A robot's elbow has one side opening in its plastic cover, where the main cable conduit enters and air and signals for the gripper leave. This piece closes it and carries the connections. Datum: the opening's front edge at mid-height; x to the rear, y down.

- Opening: 102 mm long, 57 high at the front and 54 at the rear. A casting lies ahead of x = 0.
- M3 inserts in the cover at (9, ±32.5) and (104, ±24).
- Conduit fitting: M40 thread at (73, 0), with a 46 mm locknut inside. Its elbow swivels, and passes 28 mm above the surface.
- One angled M12 signal socket. Its mouth points up, and its thread has a flat on the rear side, 5.3 mm from the axis. With its plug it stands 18 mm high; its nut is 15 mm across flats.
- Four M10 air fittings with 12 mm nuts, tightened by socket spanner.
- All metal fittings must be earthed through an M4 screw.
- 600 a year.

Earthing settles the material: a metal panel bonds every fitting through one screw. I laser it from 2 mm 5052-H32 aluminium, tumble and anodise it, and leave the contact areas of the earth screw and of every metal fitting masked.

It measures 111 × 74 mm with R8 corners, starts at x = 1 mm to clear the casting, and overlaps the opening by 8 to 10 mm above and below and by 10 mm at the rear. The conduit's 40.5 mm hole takes the rear half, so everything else goes in front.

The socket sits at (34, −17). The conduit's elbow sweeps over this spot, but 18 mm of socket and plug pass under its 28 mm. A flat in the hole stops the socket from turning.

Four air fittings in one row would not fit the height. I stagger them in two columns, at least 17 mm apart, so that a socket spanner goes over each 12 mm nut. The earth screw takes the corner left at (10, −22), and its nut still clears the opening's edge.

The part in FreeCAD (millimetres):

```python
"""IO panel."""

import FreeCAD as App
import Part
from FreeCAD import Vector

CLEAR = {3: 3.4, 4: 4.5, 5: 5.5, 6: 6.6}
PANEL = 2
PANEL_SPAN = (1, 112)
PANEL_HALF = 37
PANEL_CORNER = 8
PANEL_SCREWS = [(x, s * y) for x, y in ((9, 32.5), (104, 24)) for s in (1, -1)]
PANEL_CONDUIT, PANEL_SOCKET, PANEL_STUD = (73, 0), (34, -17), (10, -22)
PANEL_AIR = [(9, -7), (24, 1.5), (9, 10), (24, 18.5)]  # staggered, 17 apart, so that a socket spanner goes over each nut
AIR_THREAD = 10
SOCKET_THREAD = 12
SOCKET_KEY = 5.3
FITTING_THREAD = 40

panel = Part.makeBox(PANEL_SPAN[1] - PANEL_SPAN[0], 2 * PANEL_HALF, PANEL, Vector(PANEL_SPAN[0], -PANEL_HALF, 0))
panel = panel.makeFillet(PANEL_CORNER, [e for e in panel.Edges if e.BoundBox.ZLength > PANEL / 2])

flat = Part.makeBox(2, SOCKET_THREAD, PANEL,
                    Vector(PANEL_SOCKET[0] + SOCKET_KEY + 0.15, PANEL_SOCKET[1] - SOCKET_THREAD / 2, 0))  # the flat that clocks the socket
socket = Part.makeCylinder((SOCKET_THREAD + 0.3) / 2, PANEL, Vector(*PANEL_SOCKET, 0)).cut(flat)
panel = panel.cut(socket)

for points, d in (([PANEL_CONDUIT], FITTING_THREAD + 0.5), (PANEL_AIR, AIR_THREAD + 0.3),
                  (PANEL_SCREWS, CLEAR[3]), ([PANEL_STUD], CLEAR[4])):
    for x, y in points:
        panel = panel.cut(Part.makeCylinder(d / 2, PANEL, Vector(x, y, 0)))

result = panel
Part.show(result)
```
